A cast desk stand needs something between its metal underside and the desk, so that it neither scratches nor slides. The underside is a flat disc of 100 mm. From its rear edge a neck 19.5 mm wide runs straight back and starts to bend upward 52.7 mm behind the disc's centre. The casting can have a recess up to 0.5 mm deep, in whatever outline you choose.

The stand and its load weigh 0.8 kg. In the worst position their centre of mass is 32 mm behind the disc's centre and 113 mm above the desk. The stand should then bear a slope of 8 degrees with something in hand. The part must be renewable by hand. Quantity: 200,000 a year.

Grip and a soft face call for rubber, and a flat shape can be cut from self-adhesive sheet with a steel-rule die. The sheet is 1 mm thick, so half of it stands out of a 0.5 mm recess and keeps the metal off the desk.

The outline follows from tipping. A plain disc of 96 mm ends 48 mm behind the centre, which gives atan((48 − 32) / 113) = 8 degrees and no reserve. A tail under the neck moves the edge back to 52 mm, just short of the bend, and raises that to 10 degrees. The tail is 15 mm wide, which leaves about 2 mm of neck on each side for the recess's rim. Its corners are rounded to 2 mm.

Disc and tail are one piece, so there is only one part to peel off and replace.

CAD program (CadQuery, mm):

```python
"""Foot pad."""

import math

import cadquery as cq

pad_d = 96
pad_t = 1
pad_tail_y = 52
pad_tail_w = 15


def pad_outline(play=0):
    """A disc with a tail under the neck, which keeps the stand up when its load leans back."""
    r = pad_d / 2 + play
    x = pad_tail_w / 2 + play
    y = math.sqrt(r**2 - x**2)  # where the tail leaves the disc
    return (
        cq.Workplane("XY")
        .moveTo(-x, y)
        .lineTo(-x, pad_tail_y + play)
        .lineTo(x, pad_tail_y + play)
        .lineTo(x, y)
        .threePointArc((0, -r), (-x, y))
        .close()
    )


pad = pad_outline().extrude(pad_t).edges("|Z").fillet(2)

result = pad
```
